A toy forklift steers with its rear wheels, and this part carries the right one and swings it 25 degrees each way. The datum is the kingpin's axis at axle height: the kingpin, a 3 mm hexagon bar, must turn with the part above a fixed 6.4 mm sleeve whose top is 1.6 mm down; the wheel's 3 mm hexagon axle runs outboard and must turn freely, kept in place by a pressed-on bush, 4.4 mm long with an 8 mm flange, at each end of its bearing, and the wheel's hub begins 31.5 mm out. A tie rod pivots 15 mm behind the kingpin with its underside 13.5 mm up, on a pin whose 2.7 mm shank has three crush ribs, 2.86 mm across, and pushes with up to 5 N; a bracing strip with a 3.7 mm hole 18 mm out has its top 6.9 mm down. The wheel's middle, 35.5 mm out, bears up to 3 N; 20,000 a year, indoors.

The overhung wheel asks for a long bearing. A 7 mm sleeve runs from 9.8 to 26.9 mm out, which leaves room for the outer bush before the hub. Its 3.56 mm bore is straight, so the axle bears at both ends. At its root the wheel gives 3 x 25.7 / 31 = 2.5 MPa, and a 2.2 mm rib stiffens it further.

The inner bush has to go on while the axle is pushed in. It lies in a window open at the top, whose round floor holds it in line.

The kingpin is gripped by three crush ribs over 7.5 mm of hexagon bore. An arm leads back to a 6 mm post for the tie rod's pin; 5 N at 9 mm above the arm puts 45 / 19 = 2.4 MPa into it. A leg 18 mm out ends in a peg for the strip.

ABS is moulded with the parting through the sleeve and a side pin for its bore. A small tab points inboard.

The model, in build123d:

```python
"""The right knuckle, from the kingpin's axis at the axle's height: make_knuckle draws the left one, and its mirror image has the sleeve toward +Y."""

from functools import cache
from math import cos, radians, sin, tan
from build123d import *

PITCH = 6
THICK = 7  # of plates and bars
MARGIN = 4  # last hole to edge
HOLE = 3.7
PEG_LENGTH, LEAD_IN = 2.8, 0.3
PEG_PLAY = 0.25  # across, between a peg's core and its hole
PEG_CRUSH, PEG_GRIP, CRUSH_RIB = 0.03, 1.2, 0.3
HUB_CRUSH = 0.09  # on bar drawn to h9, 2.975 to 3, which leaves 0.065 at the least
STRIP_THICK = 3
SHAFT = 3
SHAFT_BORE = 3.06
BEARING_BORE = 3.56
HALF_BUSH, HALF_BUSH_FLANGE, HALF_BUSH_LENGTH = 6.4, 8, 4.4
DRAFT = 0.6
END_PLAY = 0.1
HUB_BACK = 4
FACE, EDGE, FLAT = THICK / 2 / PITCH, MARGIN / PITCH, STRIP_THICK / 2 / PITCH
STEP = FACE + EDGE  # from a plate's middle to the first holes of a block that stands on it
CROSS_Z = 5
DECK_Z = CROSS_Z + 4
FLOOR_Z = DECK_Z - 2 * STEP - 4
AXLE_Z = DECK_Z - STEP - 3
KINGPIN_Y = 6
REAR_TRACK = 143
STEER_ARM = 15  # from the kingpin to the tie rod's pin
ROD_Z = 7.25
BEAM_TOP = (FLOOR_Z + FACE - AXLE_Z) * PITCH  # this and the knuckle's sizes are from the axle's height
STRIP_TOP = BEAM_TOP + END_PLAY + STRIP_THICK
KNUCKLE_LOW, KNUCKLE_HIGH, KNUCKLE_FLOOR = -1.5, 6, -5.6
KNUCKLE_WINDOW, KNUCKLE_RAIL, SLEEVE = (5.2, 5.4 + HALF_BUSH_LENGTH), 2.2, 7
CRADLE_R, KNUCKLE_LEG, KNUCKLE_TAB = HALF_BUSH_FLANGE / 2 + 0.3, 3 * PITCH, (3, 9, 2.4)
SLEEVE_END = REAR_TRACK / 2 - KINGPIN_Y * PITCH - HUB_BACK - HALF_BUSH_LENGTH - 2 * END_PLAY
POST_TOP, POST, POST_BORE = (ROD_Z - FLAT - AXLE_Z) * PITCH - END_PLAY, 6, 2.8
SLOPE = tan(radians(DRAFT))


def rod(d, z0, z1, taper=0):
    """A round boss or core pin from z0 to z1, d across at z0; with taper 1 it narrows by the draft, with -1 it widens."""
    with BuildPart() as part:
        with BuildSketch(Plane.XZ):
            Polygon((0, z0), (d / 2, z0), (d / 2 - taper * SLOPE * abs(z1 - z0), z1), (0, z1), align=None)
        revolve(axis=Axis.Z)
    return part.part


def turned(*profile):
    """A solid of revolution about Z, from (radius, z) corners."""
    with BuildPart() as part:
        with BuildSketch(Plane.XZ):
            Polygon(*profile, align=None)
        revolve(axis=Axis.Z)
    return part.part


def stud(d, length):
    """A round stud along Z with draft and a lead-in; its root lies a little inside the face that it stands on."""
    tip = d / 2 - SLOPE * length
    return turned((0, -0.2), (d / 2, -0.2), (tip, length - LEAD_IN), (tip - LEAD_IN, length), (0, length))


@cache
def peg(hole=HOLE, length=PEG_LENGTH, crush=PEG_CRUSH, grip=PEG_GRIP, play=PEG_PLAY):
    """A stud for a hole of that size. It slips in freely, and its three ribs grip only over the last of the way."""
    crest, sunk = (hole + crush) / 2, hole / 2 - LEAD_IN
    with BuildPart() as part:
        add(stud(hole - play, length))
        with BuildSketch(*[Plane.XZ.rotated((0, 0, turn)) for turn in (90, 210, 330)]):
            Polygon((sunk, -0.2), (crest, -0.2), (crest, grip), (sunk, grip + 1), align=None)
        extrude(amount=CRUSH_RIB / 2, both=True)
    return part.part


def crush_ribs(z0, z1):
    """Three ribs in a shaft's bore, between two heights."""
    with BuildPart() as part:
        with BuildSketch(Plane.XY.offset(z0)):
            with PolarLocations((SHAFT - HUB_CRUSH) / 2, 3, start_angle=30):
                Rectangle(0.3, CRUSH_RIB, align=(Align.MIN, Align.CENTER))
        extrude(amount=z1 - z0)
    return part.part


def pointing(x, y, angle, z=0):
    """A place whose Z axis lies in the XY plane, at that angle from X."""
    return Location(Plane((x, y, z), x_dir=(0, 0, 1), z_dir=(cos(radians(angle)), sin(radians(angle)), 0)))


def hexagon(flats, z0, z1, taper=0):
    """A hexagon prism with two corners on X; with taper -1 it widens from z0 by the draft."""
    with BuildPart() as part:
        with BuildSketch(Plane.XY.offset(z0)):
            RegularPolygon(flats / 2, 6, major_radius=False)
        extrude(amount=abs(z1 - z0), dir=(0, 0, z1 - z0), taper=taper * DRAFT)
    return part.part


def lead_ins(z0, z1, bore=SHAFT, shaft=SHAFT):
    """The cones at both ends of a bore."""
    mouth, throat = shaft / 2 + LEAD_IN, bore / 2 - 0.1
    return turned((0, z0), (mouth, z0), (throat, z0 + mouth - throat), (throat, z1 - mouth + throat), (mouth, z1), (0, z1))


def keyed_bore(z0, z1, grip=None, blind=False):
    """The ribbed bore for a shaft. A long one grips between two heights, and has draft beyond them; a blind one has its floor at z1."""
    grip = grip or (z0, z1)
    with BuildPart() as part:
        add([hexagon(SHAFT_BORE, *grip), *[hexagon(SHAFT_BORE, start, end, -1) for start, end in zip(grip, (z0, z1)) if start != end]])
        add(crush_ribs(*grip), mode=Mode.SUBTRACT)
        add(lead_ins(z0, z1 + 1 if blind else z1))
        if blind:
            split(bisect_by=Plane.XY.offset(z1), keep=Keep.BOTTOM)
    return part.part


def bush_cradle():
    """The knuckle's window, open at the top; its round floor holds the inner bush in line while the stub axle is pushed in."""
    (inner, outer), mouth = KNUCKLE_WINDOW, CRADLE_R + SLOPE * KNUCKLE_HIGH
    with BuildPart() as part:
        with BuildSketch(Plane.XY.offset(KNUCKLE_FLOOR)):
            with Locations((0, -(inner + outer) / 2)):
                Rectangle(3 * CRADLE_R, outer - inner - END_PLAY)
        extrude(amount=KNUCKLE_HIGH - KNUCKLE_FLOOR, taper=-DRAFT)
        with BuildSketch(Plane.XZ):
            Circle(CRADLE_R)
            Polygon((CRADLE_R, 0), (mouth, KNUCKLE_HIGH), (-mouth, KNUCKLE_HIGH), (-CRADLE_R, 0), align=None)
        extrude(amount=2 * outer, mode=Mode.INTERSECT)
    return part.part


def make_knuckle():
    """From the kingpin at the axle's height: a box round the inner bush, the stub axle's sleeve toward -Y, the steering post toward +X."""
    inner, outer = KNUCKLE_WINDOW
    tab_width, tab_reach, tab_thick = KNUCKLE_TAB
    with BuildPart() as part:
        with BuildSketch() as box:
            with Locations((0, -(inner + outer) / 2)):
                RectangleRounded(2 * (CRADLE_R + KNUCKLE_RAIL), outer - inner + 2 * KNUCKLE_RAIL, 1.5)
        extrude(box.sketch, amount=KNUCKLE_HIGH, taper=DRAFT)
        extrude(box.sketch, amount=KNUCKLE_FLOOR, taper=DRAFT)
        add(rod(HALF_BUSH + 0.8, KNUCKLE_LOW, KNUCKLE_FLOOR, -1), mode=Mode.SUBTRACT)
        with BuildSketch() as arm:
            Circle(HALF_BUSH_FLANGE / 2)
            SlotCenterPoint((STEER_ARM / 2, 0), (STEER_ARM, 0), 3.6)
        extrude(arm.sketch, amount=KNUCKLE_HIGH, taper=DRAFT)
        extrude(arm.sketch, amount=KNUCKLE_LOW)
        with BuildSketch():
            Rectangle(tab_width, tab_reach, align=(Align.CENTER, Align.MIN))
        extrude(amount=tab_thick, taper=2)
        with Locations(pointing(0, 0, -90)):
            add(rod(SLEEVE, outer, SLEEVE_END))
        with BuildPart(mode=Mode.PRIVATE) as gusset:
            with BuildSketch():
                with Locations((0, -outer - 1)):
                    Rectangle(KNUCKLE_RAIL, SLEEVE_END - outer - 2, align=(Align.CENTER, Align.MAX))
            extrude(amount=KNUCKLE_HIGH, taper=DRAFT, both=True)
            with BuildSketch(Plane.YZ):
                Polygon((-outer, KNUCKLE_HIGH), (-outer - KNUCKLE_RAIL, KNUCKLE_HIGH), (-SLEEVE_END, SLEEVE / 2 - 1), (-KNUCKLE_LEG, 0), (-KNUCKLE_LEG, KNUCKLE_FLOOR), (-outer, KNUCKLE_FLOOR), align=None)
            extrude(amount=KNUCKLE_RAIL, both=True, mode=Mode.INTERSECT)
        add(gusset.part)
        with Locations((0, -KNUCKLE_LEG)):
            add(rod(HOLE + 0.6, 0, STRIP_TOP, 1))
        with Locations(Location((0, -KNUCKLE_LEG, STRIP_TOP), (180, 0, 0))):
            add(peg())
        with Locations((STEER_ARM, 0)):
            add([rod(POST, 0, POST_TOP, 1), rod(POST, 0, KNUCKLE_LOW)])
            add(rod(POST_BORE, POST_TOP, KNUCKLE_LOW, 1), mode=Mode.SUBTRACT)
        add([keyed_bore(KNUCKLE_LOW, KNUCKLE_HIGH), bush_cradle(), sleeve_bore()], mode=Mode.SUBTRACT)
    return part.part


def sleeve_bore(beyond=1):
    """Straight, so that the stub axle bears at both ends."""
    r, foot = BEARING_BORE / 2, KNUCKLE_WINDOW[1] - END_PLAY
    with BuildPart() as part:
        with Locations(pointing(0, 0, -90)):
            add(turned((0, foot), (r, foot), (r, SLEEVE_END - LEAD_IN), (r + LEAD_IN, SLEEVE_END), (r + LEAD_IN, SLEEVE_END + beyond), (0, SLEEVE_END + beyond)))
    return part.part


with BuildPart() as part:
    add(mirror(make_knuckle(), Plane.XZ, mode=Mode.PRIVATE))

result = part.part
```
